- Three of these sheets stand on each end of a servo motor's stator stack and centre the end castings on its bore. 120,000 a year.
- Castings: recess 49 mm across and 2.5 deep. The rotor's gap is only 0.4 mm, so centring play must stay near 0.02.
- Neighbouring sheets, from the axis: bore 30; nine slots, the first at 90°, with mouths 2.2 wide, shoulders at 16.3 and floors at 22; teeth 5.2 wide. Coil and liner run straight through.
- A plastic coil former sits on each end with three pegs, 1.4 across and 1.3 long, at radius 22.7. They stand behind teeth at 70°, 190° and 310° at the front, and at 110°, 230° and 350° at the rear.
- A dowel and screws pass outside radius 25.
- The sheets are joined to each other by seams on the rim.

Centring to 0.02 mm is beyond a stamped edge. The sheet is therefore stamped from 0.5 mm M400-50A with stock on its rim, and the rim is ground to 48.98 mm in the finished stack, true to the bore.

A round sheet is enough, since screws and dowel pass outside it. Bore and slots repeat those of the stack, so liners and coils meet no step.

Each sheet has nine 1.5 mm peg holes, one behind every tooth. The two ends use different teeth, and with all nine holes the same sheet fits both. Three sheets make 1.5 mm, so a 1.3 mm peg ends inside them and the plain sheets need no holes.

Three notches in the rim, 0.45 mm deep, keep the weld seams below the ground diameter. They lie behind slots, where 2 mm of iron remains.

The model, in FreeCAD:

```python
"""Pilot lamination. Three of these round sheets at each end of the stack centre a shield."""

import math
import FreeCAD as App
import Part
from FreeCAD import Vector

SHEET = 0.5
NOTCH_W = 1.6
NOTCH_DEPTH = 0.45
PILOT_D = 49
PILOT_PLAY = 0.02
SLOTS, BORE_D, TOOTH_W = 9, 30, 5.2
SLOT_MOUTH, SLOT_SHOULDER, SLOT_FLOOR, SLOT_R = 2.2, 16.3, 22, 0.75
TEETH = [70 + k * 360 / SLOTS for k in range(SLOTS)]
HALF_PITCH = 180 / SLOTS
PEG_AT = 22.7
PEG_HOLE = 1.5


def tan(angle):
    return math.tan(math.radians(angle))


def turned(shape, angle):
    """A copy of the shape, turned about the axis."""
    return shape.rotated(Vector(0, 0, 0), Vector(0, 0, 1), angle)


def rounded(corners):
    """A face through corners (x, y, radius)."""
    points = [Vector(x, y, 0) for x, y, r in corners]
    arcs = []
    for i, (x, y, radius) in enumerate(corners):
        corner = points[i]
        back = (points[i - 1] - corner).normalize()
        ahead = (points[(i + 1) % len(points)] - corner).normalize()
        half = back.getAngle(ahead) / 2
        reach = radius / math.tan(half)
        middle = (back + ahead).normalize() * (radius / math.sin(half) - radius)
        arcs.append((corner + back * reach, corner + middle, corner + ahead * reach))
    edges = []
    for i, (start, middle, end) in enumerate(arcs):
        edges.append(Part.Arc(start, middle, end).toShape())
        edges.append(Part.LineSegment(end, arcs[(i + 1) % len(arcs)][0]).toShape())
    return Part.Face(Part.Wire(edges))


def slot_flank(depth, inset=0):
    """Half the slot's width at that distance from the axis."""
    return depth * tan(HALF_PITCH) - (TOOTH_W / 2 + inset) / math.cos(math.radians(HALF_PITCH))


def slot_corners(inset=0):
    """A slot along +x, open toward the bore."""
    floor, mouth = SLOT_FLOOR - inset, SLOT_MOUTH / 2
    side = [(BORE_D / 2 - 1, mouth, 0.3), (SLOT_SHOULDER, mouth, 0.3), (SLOT_SHOULDER, slot_flank(SLOT_SHOULDER, inset), 0.3), (floor, slot_flank(floor, inset), SLOT_R - inset)]
    return [(x, -y, r) for x, y, r in side] + side[::-1]


def stator_opening():
    """The bore and the nine slots."""
    # The bore's seam lies in the mouth of the first slot
    bore = turned(Part.makeCylinder(BORE_D / 2, SHEET), TEETH[0] + HALF_PITCH)
    slot = rounded(slot_corners()).extrude(Vector(0, 0, SHEET))
    return bore.multiFuse([turned(slot, angle + HALF_PITCH) for angle in TEETH]).removeSplitter()


def pilot_notch():
    """One of three notches in the pilot's rim, for its weld seams."""
    r = PILOT_D / 2
    return [(r + 1, -NOTCH_W, 0.3), (r - NOTCH_DEPTH, -NOTCH_W / 4, 0.5), (r - NOTCH_DEPTH, NOTCH_W / 4, 0.5), (r + 1, NOTCH_W, 0.3)]


# The rim's seam lies in the first notch
lamination = turned(Part.makeCylinder((PILOT_D - PILOT_PLAY) / 2, SHEET), TEETH[0] + HALF_PITCH)
lamination = lamination.cut(stator_opening())

peg_hole = Part.makeCylinder(PEG_HOLE / 2, SHEET, Vector(PEG_AT, 0, 0))
for angle in TEETH:
    lamination = lamination.cut(turned(peg_hole, angle))

notch = rounded(pilot_notch()).extrude(Vector(0, 0, SHEET))
for k in range(3):
    lamination = lamination.cut(turned(notch, TEETH[0] + HALF_PITCH + k * 120))

result = lamination.removeSplitter()
Part.show(result)
```
